The upper arm of a competition robot is a pair of parallel box tubes, each driven by its own chain. Something must hold them apart and parallel near the shoulder.

- The tubes' inner faces are 229.2 mm apart.
- 70 mm from the shoulder axis each tube has a 5.5 mm hole in its inner wall, 3.2 mm thick, and a 9.5 mm hole in the outer wall, through which an M5 x 12 screw and its key reach the inner wall.
- The folded claw passes by: keep within 30 mm of the line between the holes.
- People will grab it when they lift the robot. Allow 240 N at the middle.
- Indoor use. One a year.

A plain round bar between the tubes, with a thread in each end, is enough: the screws clamp each inner wall against the bar's end face, so the outer walls aren't squeezed and the tube doesn't collapse.

The length is the tubes' spacing, 229.2 mm, and both ends are faced on the lathe, because their squareness sets that of the arm. I choose 19 mm bar in 6061. After a 0.5 mm chamfer the end face is 18 mm across, a broad seat that resists the tubes' racking. A thin rod would rock on its screw.

Grabbed at the middle, it sees 240 × 229.2 / 4 = 13.8 N·m, which on 19 mm is 20 MPa. Strength isn't the issue; the seat is.

The M5 threads are 12 mm deep. A 12 mm screw through a 3.2 mm wall enters by 8.8 mm, so it can't bottom before it clamps.

The part in CadQuery (millimetres):

```python
"""Upper arm tie."""

import cadquery as cq

THREAD = {3: 0.5, 4: 0.7, 5: 0.8, 6: 1, 8: 1.25, 10: 1.5}
UPPER_IN = 114.6
FORE_IN = 38.1
SPACER_D = 19


def tapped(body, face, thread, depth):
    """Blind threads, drilled three pitches deeper."""
    drill = round(thread - THREAD[thread] + 0.01, 1)
    return (
        body.faces(face).workplane(origin=(0, 0, 0))
        .hole(thread, depth)
        .faces(face).workplane(origin=(0, 0, 0))
        .hole(drill, depth + 3 * THREAD[thread])
    )


def make_tapped_bar(d, length, thread, depth):
    bar = (
        cq.Workplane("XY")
        .circle(d / 2)
        .extrude(length / 2, both=True)
        .edges("%CIRCLE")
        .chamfer(0.5)
    )
    for end in ("<Z", ">Z"):
        bar = tapped(bar, end, thread, depth)
    return bar


TAPPED_BARS = {  # diameter, length, thread, its depth
    "Upper arm tie": (SPACER_D, 2 * UPPER_IN, 5, 12),
    "Forearm tie": (12, 2 * FORE_IN, 5, 12),
}

result = make_tapped_bar(*TAPPED_BARS["Upper arm tie"])
```
